A vacuum chamber's lid turns 40° on two hinges, up to 150 times an hour, near spilt electrolyte. This part is the axle of one hinge. From the hinge's middle, two fixed cheeks with 10 mm reamed bores run from 21.3 to 31.3 on each side; between them sits a lug with two bronze bushes of 10 mm bore, each 15 long and ending 21 from the middle. A set screw in one cheek stops the axle turning, but it must also be held endways and still come out for service. The lid's air cylinders can put 350 N on each hinge. 400 are made a year.

Electrolyte and bronze bushes call for a smooth, stainless pin, so it is 303 bar, turned, then ground to 9.97. That slides into the reamed cheeks with 0.03 of play.

Strength isn't the limit. Half the 350 N acts on each side, 12.8 mm from cheek centre to bush centre: 175 x 12.8 = 2.2 N·m, which gives about 23 MPa in a 10 mm pin.

The cheeks span 62.6. A groove 1.1 wide and 8 in diameter starts 0.2 outside each cheek and takes a 1 mm E-clip, so the pin can't creep out even if the set screw loosens. Beyond each groove 2.9 mm of pin, chamfer included, backs the clip, which makes the pin 71 long. Both ends are alike, with 0.5 chamfers, and it goes in either way round.

The part in FreeCAD (millimetres):

```python
"""Hinge pin."""

import FreeCAD as App
import Part
from FreeCAD import Vector

PIN_D = 10
BUSH_FLANGE_T = 3
LUG_W = 36
CLEVIS_GAP = LUG_W + 2 * BUSH_FLANGE_T + 0.6
CHEEK_T = 10
CLEVIS_W = CLEVIS_GAP + 2 * CHEEK_T
CLIP_GROOVE = 8
CLIP_GROOVE_W = 1.1
PIN_END, PIN_PLAY, PIN_CHAMFER = 4, 0.03, 0.5
CLIP_X = CLEVIS_W / 2 + 0.2
PIN_L = 2 * (CLIP_X + PIN_END)
SIDES = (-1, 1)

pin = Part.makeCylinder((PIN_D - PIN_PLAY) / 2, PIN_L, Vector(0, 0, -PIN_L / 2))
pin = pin.makeChamfer(PIN_CHAMFER, [e for e in pin.Edges if isinstance(e.Curve, Part.Circle)])

for s in SIDES:
    base = Vector(0, 0, s * (CLIP_X + CLIP_GROOVE_W / 2) - CLIP_GROOVE_W / 2)
    ring = Part.makeCylinder(PIN_D, CLIP_GROOVE_W, base)
    ring = ring.cut(Part.makeCylinder(CLIP_GROOVE / 2, CLIP_GROOVE_W, base))
    pin = pin.cut(ring)

result = pin
Part.show(result)
```
